A lifting robot's welded frame needs an upright cross plate on each side, between the inner web and the outer post. Positions are x from the robot's centre plane and z from the ground.

- Stand on a floor plate with its top at z 24; a slot for location, 24.2 x 4.2 mm, lies at x 180.
- Meet the web at x 140, and the post at x 318 (z 24) to x 314 (z 179).
- Support the lift bed at z 200, out to x 200. It brings 1.3 kN down at x 168.
- Take a caster shelf on one face, z 102 to 112, loaded upward with up to 2.6 kN 93 mm from that face. The shelf is also welded to the web and the post.
- Take the end of a beam on the other face, x 247 to 253, z 172 to 200.
- Pass cables at x 172, z 148, in a grommet for a 40 mm hole.
- Stay under covers that slope from x 317, z 184 to x 257, z 204.
- Keep it light. 600 a year.

Everything this plate joins meets it at an edge or on a flat face, so a flat laser-cut blank of 4 mm S235 does the job without a bend. A 24 mm tab drops into the floor slot and sets the plate for welding.

The top edge is level at z 200 out to x 255, so both lift bed and beam end have full height behind them. From there it slopes down to z 179 under the covers.

Two windows, 125 x 42 and 70 x 40 mm, take out about 0.25 kg. They leave 16 mm of plate below and above the caster shelf for its welds. The caster tilts the shelf with 2.6 kN × 93 mm = 242 N m, which the web must take in its own plane. This sheet alone, bent out of its plane with half of that above the shelf and half below, would reach 121,000 / (176 × 4² / 6) = 258 MPa even without windows, over the 235 MPa yield. The 40 mm cable hole lies right under the lift load. It keeps 12 mm of plate toward the web and 28 mm toward the upper window. The 32 mm of plate above the hole bridges to both sides, and bends at 1,300 × 40 / 4 / (4 × 32² / 6) = 19 MPa. Even if all the thrust then went down the 12 mm strip, it would be pressed at 1,300 / (12 × 4) = 27 MPa.

The model, in OpenSCAD:

```openscad
// Wing, drawn lying flat: x from the robot's centre plane, y up from the ground, thickness along z.

$fn = 96;

WIDTH = 650;
CORNER_R = 120;
CORNER_X = WIDTH / 2 - CORNER_R;
WALL = 3; // formed ABS
DRAFT = 1.5;
LEAN = tan(DRAFT);
SKIRT_Z = 24;
WAIST_R = 55;
FLOOR_Z = 20;
SHEET = 4;
FLOOR_TOP = FLOOR_Z + SHEET;
WEB_X = 136;
WEB_TOP = 200;
POST_TOP = 179;
WEB_OUT = WEB_X + SHEET;
GROMMET_AT = [172, 148];
GROMMET_HOLE = 40;
TAB_L = 24; // tabs and slots set the plates for welding
TAB_H = 3.5;
WING_TAB = 180;

module window(x, y, r) {
    translate([x[0], y[0]])
        offset(r = r)
            offset(delta = -r)
                square([x[1] - x[0], y[1] - y[0]]);
}

// A plate's tab.
module tab(x, y) {
    translate([x[0], y[0]])
        square([x[1] - x[0], y[1] - y[0]]);
}

function skirt_r(z) = CORNER_R - (z - SKIRT_Z) * LEAN;

IN_FLOOR = [FLOOR_TOP - TAB_H, FLOOR_TOP];

function post_r(z) = skirt_r(z) - WALL - SHEET;

module wing(grommet, windows) {
    linear_extrude(height = SHEET)
        difference() {
            union() {
                polygon([
                    [WEB_OUT, FLOOR_TOP],
                    for (z = [FLOOR_TOP, POST_TOP]) [CORNER_X + post_r(z), z],
                    [CORNER_X + WAIST_R - 5, WEB_TOP],
                    [WEB_OUT, WEB_TOP]
                ]);
                tab([WING_TAB - TAB_L / 2, WING_TAB + TAB_L / 2], IN_FLOOR);
            }
            translate(grommet)
                circle(d = GROMMET_HOLE);
            for (w = windows)
                window(w[0], w[1], 12);
        }
}

wing(GROMMET_AT, [
    [[165, 290], [44, 86]],
    [[220, 290], [128, 168]]
]);
```
